Two of these uprights carry the panel of a mobile whiteboard, each standing between a bottom and a top rail whose facing sides are 1,697 mm apart. From mid-height, a cover bar on the outer side takes M3 screws at 0, ±400 and ±800 mm, and a hollow 25 mm cross rail meets the inner side at 0 and needs a vent into the upright. The frame is 25 mm deep, a 100 N push at an upper corner can put 172 N m on one upright's lower end, square to the board, and 4,000 are made a year for indoor use.

Bending at the lower end sets the section. An S235 tube of 25 x 25 x 2 mm with 4 mm corners has a section modulus of about 1,190 mm³. The full 172 N m then gives 145 MPa against a yield of 235 MPa, without counting any help from the bonded faces.

The tube is sawn square to 1,697 mm and butt-welded between the rails. Five M3 threads are tapped straight into the outer wall, where 2 mm gives four turns, enough for a light cover bar. They lie on the middle line of that wall, where bending stress from a push on the board is lowest.

A 5 mm hole in the inner wall at mid-height vents the cross rail. All holes are made in a jig before welding; the end threads stay 48.5 mm from the weld.

The model, in FreeCAD:

```python
"""Stile, lying along x with mid-height at the origin: the outer side faces +z, the inner side -z."""

import FreeCAD as App
import Part
from FreeCAD import Vector

PANEL_H = 1750
EDGE_T = 3
EDGE_SCREW_D = 3
EDGE_PITCH = 400
TUBE, TUBE_WALL, TUBE_R = 25, 2, 4  # square tube; the bottom rail is solid bar of the same size
VENT_D = 5
FRAME_H = PANEL_H - EDGE_T
STILE_L = FRAME_H - 2 * TUBE
SIDE_XS = [k * EDGE_PITCH for k in range(-2, 3)]
length = STILE_L
threads = SIDE_XS
vents = [0]


def rounded_bar(size, radius):
    bar = Part.makeBox(length, size, size, Vector(-length / 2, -size / 2, -size / 2))
    long_edges = [e for e in bar.Edges if abs(e.Vertexes[0].X - e.Vertexes[1].X) > length / 2]
    return bar.makeFillet(radius, long_edges)


bore = rounded_bar(TUBE - 2 * TUBE_WALL, TUBE_R - TUBE_WALL)
part = rounded_bar(TUBE, TUBE_R).cut(bore)

for xs, size, direction in (
    (threads, EDGE_SCREW_D, Vector(0, 0, 1)),
    (vents, VENT_D, Vector(0, 0, -1)),
):
    holes = [Part.makeCylinder(size / 2, TUBE, Vector(x, 0, 0), direction) for x in xs]
    part = part.cut(holes)

result = part
Part.show(result)
```
